A hopper's latch is a hook on a 15 mm thick lever, which holds a roller. This part is the safety lock: it turns on the lever's face and keeps the hook on the roller. Sizes are from its pivot, an M10 screw.

- Roller: 32 mm diameter, centre 38 mm forward and 16 mm up.
- Stop pin in the lever: 6 mm diameter, 18.4 mm back and 14.7 mm down. It must stop the part both shut and open, 75° apart.
- The lever's head has a sloping edge from 58 mm forward, 34 mm up, to 2 mm back, 118 mm up.
- Shut, it must hold against a 400 N tug on the release, which is 2.7 kN between roller and pivot, and must not work open.
- If left shut, it must let the returning roller push past.
- Worked by a gloved finger; takes a padlock with a 6 mm shackle. 1,000 a year.

The part reaches over the roller and puts a finger in front of it. The finger's face is an arc of 62 mm radius about the pivot, 5 mm clear of the roller. Any push of the roller on it points straight away from the pivot, so a tug can neither open the lock nor wedge it. The nose slopes on its outer side, and a returning roller lifts it.

I cut it from 6 mm S235 by laser and drill the pivot hole to 10.2 mm. The neck above the pivot is 32 mm wide, and the finger 25 mm at its root. The 2.7 kN passes about 27 mm from the middle of either, which gives roughly 75 MPa in the neck and 120 MPa in the finger.

A short tail meets the stop pin when the lock is shut, and the straight back meets it when open. A tab at the top stands out past the lever's head for the finger. The 8 mm padlock hole lies just outside the head's sloping edge, so a shackle through it strikes that edge when someone tries to open the lock. Tumbling rounds the edges.

The model, in OpenSCAD:

```openscad
// Lock toggle. Shut, its finger stands in front of the roller. The finger's face is an arc about the pivot, so it can't wedge;
// its nose rides up over a returning roller. A padlock in the small hole lies against the latch lever's head.

$fn = 180;

PLATE = 6;
BAR_H = 120;
ROLLER_D = 32;
LOCK_ANGLE = 75;
PIVOT = [-38, BAR_H - 16];
PIVOT_HOLE = 10.2;
TOGGLE_BOSS = 16;
TOGGLE_PLAY = 5;
// the finger's face runs between two angles about the pivot
FINGER_TIP = 14;
FINGER_ROOT = 45;
FINGER_W = 5;
FINGER_NOSE = [75, 44];
STOP_D = 6;
STOP_RISE = 14;
TAIL_L = 29;
TAIL_W = 10;
TAIL_R = 2;
PADLOCK_HOLE = [34, 77];
PADLOCK_D = 8;

function polar(length, angle) = length * [cos(angle), sin(angle)];
function xy(p) = [p.x, p.y];
function heading(v) = atan2(v.y, v.x);

function arc(centre, r, from, to) =
    let (n = max(1, ceil(abs(to - from) * $fn / 360)))
    [for (i = [0:n]) centre + polar(r, from + (to - from) * i / n)];

// the arc that rounds corner b between the straight edges a-b and b-c
function rounded(a, b, c, r) =
    let (
        along = heading(b - a),
        turn = (heading(c - b) - along + 540) % 360 - 180,
        side = sign(turn),
        start = b - polar(r * tan(abs(turn) / 2), along),
        centre = start + polar(side * r, along + 90)
    )
    arc(centre, r, along - side * 90, along - side * 90 + turn);

STOP_ANGLE = LOCK_ANGLE + atan2(STOP_RISE, -TOGGLE_BOSS - STOP_D / 2);

face = norm([PIVOT.x, BAR_H - PIVOT.y]) + ROLLER_D / 2 + TOGGLE_PLAY;
root = polar(face, FINGER_ROOT);
tip = polar(face, FINGER_TIP);

// x, y and radius of each corner, from the finger's root round to the boss
corners = [
    [TOGGLE_BOSS, root.y, 15],
    [each root, 10],
    [each tip, 2],
    [tip.x + FINGER_W, tip.y + 2, 3],
    [each FINGER_NOSE, 25],
    [26, 110, 8],
    [38, 122, 4],
    [28, 132, 6],
    [6, 114, 10],
    [-TOGGLE_BOSS, 45, 30],
];

// hollow corner between the level edge and the finger's face
root_r = corners[1][2];
root_y = root.y - root_r;
root_centre = [sqrt(pow(face - root_r, 2) - pow(root_y, 2)), root_y];

// outer corner between the finger's face and its sloping end
tip_r = corners[2][2];
tip_slope = heading(xy(corners[3]) - tip);
tip_rise = tip * polar(1, tip_slope + 90) + tip_r;
tip_centre = polar(sqrt(pow(face + tip_r, 2) - pow(tip_rise, 2)), tip_slope)
    + polar(tip_rise, tip_slope + 90);

module toggle() {
    last = len(corners) - 1;
    polygon([
        each arc([0, 0], TOGGLE_BOSS, 180, 360),
        each rounded([TOGGLE_BOSS, 0], xy(corners[0]), root, corners[0][2]),
        each arc(root_centre, root_r, 90, heading(root_centre)),
        each arc([0, 0], face, heading(root_centre), heading(tip_centre)),
        each arc(tip_centre, tip_r, heading(tip_centre) + 180, tip_slope + 270),
        for (i = [3:last])
            each rounded(
                xy(corners[i - 1]),
                xy(corners[i]),
                i < last ? xy(corners[i + 1]) : [-TOGGLE_BOSS, 0],
                corners[i][2]
            )
    ]);
}

module tail() {
    rotate(STOP_ANGLE)
        translate([0, STOP_D / 2])
            offset(r = TAIL_R)
                offset(delta = -TAIL_R)
                    square([TAIL_L, TAIL_W]);
}

rotate([90, 0, 0])
    linear_extrude(height = PLATE, center = true)
        difference() {
            union() {
                toggle();
                tail();
            }
            circle(d = PIVOT_HOLE);
            translate(PADLOCK_HOLE)
                circle(d = PADLOCK_D);
        }
```
